A glowing arc is wanted for the edge of a round side cover on a serving robot; each robot has four, so 8,000 a year. All sizes are from the cover's centre, with depth counted back from the top of its crown. The arc fills the gap between the cover's edge at 62 mm radius and the body's opening at 76.3 mm, from 31 mm above the centre upward. The cover leans 2 degrees in that opening, whose axis is level, and carries a second arc below, the same piece turned half round. Its face continues the cover's crown, which drops 4 mm by 76 mm radius. Two bosses at 53 mm radius, 35 degrees either side of vertical, end at 10 mm depth and take 2.2 mm tapping screws from behind. The same screws hold a lamp board, between 46 and 73 mm radius, which must sit behind the arc with room for its LEDs. People brush past it, and it is wiped daily.

The arc has to pass light and survive knocks and wiping, so it is moulded in tinted polycarbonate. In section it is a step. The visible face is about 2 mm thick and follows the crown. An inner wall of 1.6 to 1.9 mm, thickest near the face, runs back from it, and a 2 mm flange turns inward under the bosses.

The flange has 2.6 mm holes, so each screw clamps lamp board, flange and boss together. The space behind the face is open toward the rim and about 6 to 7 mm deep, which gives the LEDs room and some distance to spread their light. Gaps keep it from binding: to the cover 0.25 mm at the ends and, because the inner wall is drafted, 0.4 to 0.5 mm along the curved edge; to the body 0.3 mm, which the cover's lean turns into about 0.2 mm at the top of the upper arc and 0.5 mm at the bottom of the lower one. It is gated at one end.

CAD program (CadQuery, mm):

```python
"""Light arc."""

import math
import cadquery as cq

DRAFT = math.tan(math.radians(1.5))
SIDES = FRONT, REAR = -1, 1
DISC_R = 76
DISC_CROWN = 4
ARC_R = 62
ARC_FROM = 31
ARC_SCREW_R = 53
ARC_SCREW_ANGLE = 35
ARC_SEAT = -10


def polar(r, angle):
    return r * math.cos(math.radians(angle)), r * math.sin(math.radians(angle))


def slab(y, z):
    return (
        cq.Workplane("XY", origin=(0, y[0], z[0]))
        .box(600, y[1] - y[0], z[1] - z[0], centered=(True, False, False))
    )


def turned(profile):
    """A round piece from its half section (radius, z)."""
    return cq.Workplane("XZ").polyline(profile).close().revolve(360, (0, 0), (0, 1))


def crowned_ring(inner, base):
    """The crown of the light arcs, from base up, around a drafted bore."""
    crown_r = (DISC_R**2 + DISC_CROWN**2) / (2 * DISC_CROWN)

    def crown_z(r):
        return math.sqrt(crown_r**2 - r**2) - crown_r

    # where the drafted bore meets the crown
    r0 = inner - DRAFT * base
    a, b = 1 + DRAFT**2, r0 * DRAFT + crown_r
    top_z = (math.sqrt(b**2 - a * r0**2) - b) / a
    top_r = r0 + DRAFT * top_z
    middle_r = (top_r + DISC_R) / 2

    return (
        cq.Workplane("XZ")
        .moveTo(top_r, top_z)
        .threePointArc((middle_r, crown_z(middle_r)), (DISC_R, -DISC_CROWN))
        .lineTo(DISC_R, base)
        .lineTo(inner, base)
        .close()
        .revolve(360, (0, 0), (0, 1))
    )


ARC_SCREWS = [polar(ARC_SCREW_R, 90 + s * ARC_SCREW_ANGLE) for s in SIDES]

base = ARC_SEAT - 2

flange = (
    cq.Workplane("XY", origin=(0, 0, base))
    .circle(ARC_R + 1)
    .circle(ARC_SCREW_R - 4.5)
    .extrude(ARC_SEAT - base)
    .intersect(slab(y=(ARC_FROM + 8.5, 100), z=(base, ARC_SEAT)))
)

screw_holes = (
    cq.Workplane("XY", origin=(0, 0, ARC_SEAT - 3))
    .pushPoints(ARC_SCREWS)
    .circle(2.6 / 2)
    .extrude(4)
)

skin = (
    crowned_ring(ARC_R + 0.25, base)
    .intersect(slab(y=(ARC_FROM + 0.25, 100), z=(base, 1)))
    .union(flange)
    .cut(screw_holes)
)

room = turned([
    (ARC_R + 1.8, ARC_SEAT - 3),
    (DISC_R + 3, ARC_SEAT - 3),
    (DISC_R + 2, -DISC_CROWN - 2.2),
    (ARC_R + 2.3, -DISC_CROWN - 0.8),
])

result = skin.cut(room)
```
